Each steered wheel of a picking robot turns in a boss that sits in a side beam, 80 a year. Heights are from the beam's top face: the beam is 25 mm thick with a 62 mm bore and four M5 threads on a 76 mm circle. A gearbox with an 88 mm flange and a 50 mm pilot, 3 mm long, sits at +6 mm, its screws passing through to those threads. The wheel's spindle brings two 25 x 47 x 15 mm taper roller bearings, back to back, with their cones' outer faces at −48 and −10 mm, and a 40 x 47 x 4 mm seal below them. The spindle's 60 mm flange turns at −55 mm; a 4 mm pin stands up from it to −50.5 mm, 27 mm off the axis, in line with the M5 thread nearest the beam's inner face when the wheel points straight ahead, and must be stopped at ±95° from there against 40 N m. The wheel brings 500 N upward and 300 N sideways at the floor, 349 mm down, in wet dirt.

Everything here shares one axis, so the boss is turned from 6061 bar and only the stop groove is milled.

A shoulder 8 mm wide separates two 46.98 mm seats. The spindle's nut draws the cones together, which pushes both cups against this shoulder, so the boss needs no other ring to hold them. The lower seat runs on to the bottom face and takes the seal as well. Round the bearings the wall is 7.5 mm.

The body is a sliding fit in the beam and reaches down to −54 mm, 1 mm clear of the spindle's flange. On top, an 88 mm flange 6 mm thick lies between gearbox and beam, so the gearbox's four screws hold both. A 50 mm bore centres the gearbox over the bearings.

The groove in the bottom face is 4.5 mm wide and 4 mm deep. At the stop, 40 N m on 27 mm is 1,480 N. Over about 3.1 mm of pin that presses with 119 MPa, well below the alloy's yield.

CAD program (build123d, mm):

```python
"""Bearing boss. z runs up from the floor, so the beam's top face lies at z = 349."""

import math
from typing import NamedTuple
from build123d import *

PITCH = {3: 0.5, 4: 0.7, 5: 0.8, 6: 1.0, 8: 1.25, 14: 2.0, 20: 1.5}
CLEARANCE = {3: 3.4, 4: 4.5, 5: 5.5, 6: 6.6, 8: 9.0}
LEAD = 0.5  # lead-in chamfer
FIT = 0.04
SEAT_GRIP = 0.02
BEARINGS = {6700: (10, 12.4, 15, 4), 6702: (15, 17.8, 21, 4), 6804: (20, 23.8, 32, 7), 6805: (25, 28.8, 37, 7), 32005: (25, 37, 47, 15)}
BOSS_D, BOSS_Z, BOSS_FLANGE = 62, 295, 6
STEER_BEARING = 32005
STEER_BEARINGS = (301, 324)
STEER_LOCK, STOP_PIN, STOP_R, STOP_GROOVE = 95, 4, 27, (4.5, 4)  # a pin in the spindle runs in a groove (width, depth) under the boss
BEAM_Z = 324
BEAM_THICK = 25
BEAM_WIDTH = 88
BEAM_TOP = BEAM_Z + BEAM_THICK
GEARBOX_Z = BEAM_TOP + BOSS_FLANGE
GEARBOX_PCD = 76
GEARBOX_PILOT = 50


class Bore(NamedTuple):
    """A hole from "at" along "way". Tapped holes stand at the thread's diameter."""
    at: tuple
    way: tuple
    d: float
    depth: float
    tapped: bool = False
    blind: bool = False
    sink: float = 0
    reamed: bool = False
    fine: float = 0

    @property
    def pitch(self):
        return (self.fine or PITCH[self.d]) if self.tapped else 0

    @property
    def drilled(self):
        """Diameter and depth of the drill."""
        if not self.tapped:
            return self.d, self.depth
        return round(self.d - self.pitch + 0.01, 1), self.depth + 3 * self.pitch * self.blind


DOWN = (0, 0, -1)


def clear(at, way, size, depth):
    return Bore(at, way, CLEARANCE[size], depth)


def polar(r, angle, z=0):
    return (r * math.cos(math.radians(angle)), r * math.sin(math.radians(angle)), z)


def circle_of(pcd, count, z=0, first=0):
    return [polar(pcd / 2, first + 360 * k / count, z) for k in range(count)]


def broken(points):
    """An outline whose corners (a, b, chamfer) are broken."""
    out = []
    for k, (a, b, *size) in enumerate(points):
        for near in (points[k - 1], points[(k + 1) % len(points)]) if size else ():
            share = size[0] / math.dist((a, b), near[:2])
            out.append((a + (near[0] - a) * share, b + (near[1] - b) * share))
        if not size:
            out.append((a, b))
    return out


def outline(points, plane=Plane.XY):
    """A face through points that run anticlockwise or clockwise; it looks along the plane's normal."""
    points = broken(points)
    if sum(a[0] * b[1] - b[0] * a[1] for a, b in zip(points, points[1:] + points[:1])) < 0:
        points = points[::-1]
    return Face(Wire.make_polygon([plane.from_local_coords(p) for p in points]))


def half_section(points):
    """A turned piece's section (radius, z)."""
    return outline(points, Plane.XZ)


def drills(holes):
    """What the drills, taps and countersinks take out."""
    tools = []
    for hole in holes:
        core, depth = hole.drilled
        mouth = [(hole.sink / 2 + 0.5, -0.5), (hole.d / 2, (hole.sink - hole.d) / 2)] if hole.sink else [(hole.d / 2, -0.5 * (not hole.blind))]
        step = [(core / 2, hole.depth), (core / 2, depth)] if hole.tapped and hole.blind else []
        tip = depth + 0.3 * core * hole.blind
        section = half_section([(0, mouth[0][1]), *mouth, (hole.d / 2, hole.depth), *step, (0, tip)])
        tools.append(Solid.revolve(section, 360, Axis.Z).moved(Location(Plane(hole.at, z_dir=hole.way))))
    return tools


def drill(holes):
    add(drills(holes), mode=Mode.SUBTRACT)


def gearbox_spots(z):
    return circle_of(GEARBOX_PCD, 4, z)


def boss_section():
    (low, high), seat, width, r = STEER_BEARINGS, BEARINGS[STEER_BEARING][2] - SEAT_GRIP, BEARINGS[STEER_BEARING][3], (BOSS_D - FIT) / 2
    return [(seat / 2, BOSS_Z, 0.3), (r, BOSS_Z, LEAD), (r, BEAM_TOP), (BEAM_WIDTH / 2, BEAM_TOP, LEAD), (BEAM_WIDTH / 2, GEARBOX_Z, LEAD), (GEARBOX_PILOT / 2, GEARBOX_Z, LEAD),
            (GEARBOX_PILOT / 2, high + width + 2), (seat / 2, high + width + 0.5), (seat / 2, high), (seat / 2 - 3, high), (seat / 2 - 3, low + width), (seat / 2, low + width)]


def boss_holes():
    return [clear(at, DOWN, 5, BOSS_FLANGE + 0.5) for at in gearbox_spots(GEARBOX_Z)]


STOP_ARC = STEER_LOCK - math.degrees((STOP_GROOVE[0] - STOP_PIN) / 2 / STOP_R)  # to the centre of each end of the groove

with BuildPart() as boss:
    revolve(half_section(boss_section()), Axis.Z)
    with BuildSketch(Plane.XY.offset(BOSS_Z)):
        SlotArc(Edge.make_three_point_arc(*(polar(STOP_R, angle) for angle in (-STOP_ARC, 0, STOP_ARC))), STOP_GROOVE[0])
    extrude(amount=STOP_GROOVE[1], mode=Mode.SUBTRACT)
    drill(boss_holes())

result = boss.part
```
